- Holds the outer ring of a motor's front bearing in the flange, against 490 N of thrust.
- The bearing is 85 mm outside. Its rear face is the datum and stands 0.3 mm proud of the flange hub round it.
- A 56 mm shaft collar turns through the middle.
- Four M5 screws come from the front on a 94 circle at 45°. They reach 7 mm past the datum, and nobody can hold a nut there.
- Two 3 mm spring pins on the same circle, at 0° and 180°, hold the part until the screws are in.
- Live end turns slope from 8.3 mm behind the datum at radius 52.3 to 5 mm at radius 67.9; keep 3 mm of air.
- 12,000 a year, in a dry, greasy space.

No nut can be held behind the part, so it must carry the M5 threads itself. Steel does that in little depth: 5 mm of S235 gives one screw diameter of thread and leaves 3.1 mm of air to the winding.

It is a flat ring, blanked in a compound die, then drilled and tapped in a jig and zinc-plated. The 76 mm bore clears the turning collar by 10 mm all round and still covers the bearing's outer ring over a width of 4.5. The outside, 106 mm, leaves 3.5 mm of metal beyond each thread.

The ring stands proud, so the plate bears on it and not on the hub, and the screws clamp the bearing. Thrust adds only 490/4 = 123 N to each screw. Tightening loads the plate far more, because the screws pull 5.5 mm outside the edge it bears on, which lies inside the bearing's 1 mm chamfer. The usual 6 N·m for M5 gives about 6000 N a screw and a bending moment of 4 × 6000 × 5.5/2π = 21,000 N·mm in the ring. On the section at a tapped hole, (15 - 5) × 5²/6 = 41.7 mm³, that is 504 MPa, and S235 yields at 235: the plate would dish for good and land on the hub. So tighten the screws to 2 N·m and no more: that makes 168 MPa and still clamps the bearing with about 8000 N. Two 3 mm holes take the pins.

CAD program (CadQuery, mm):

```python
"""Retainer. ."""

from math import cos, radians, sin
import cadquery as cq

RETAINER_SCREW_R = 47
RETAINER_T = 5
RETAINER_R = 53
RETAINER_BORE_R = 38
DOWEL_D = 3


def polar(r, angle):
    return r * cos(radians(angle)), r * sin(radians(angle))


def circle_of(r, count, start=0):
    return [polar(r, start + 360 * k / count) for k in range(count)]


RETAINER_SCREWS = circle_of(RETAINER_SCREW_R, 4, 45)
DOWELS = circle_of(RETAINER_SCREW_R, 2)

plate = (
    cq.Workplane("XY")
    .circle(RETAINER_R)
    .circle(RETAINER_BORE_R)
    .extrude(RETAINER_T)
)
screw_holes = cq.Workplane("XY").pushPoints(RETAINER_SCREWS).circle(5 / 2).extrude(RETAINER_T)
dowel_holes = cq.Workplane("XY").pushPoints(DOWELS).circle(DOWEL_D / 2).extrude(RETAINER_T)

result = plate.cut(screw_holes).cut(dowel_holes)
```
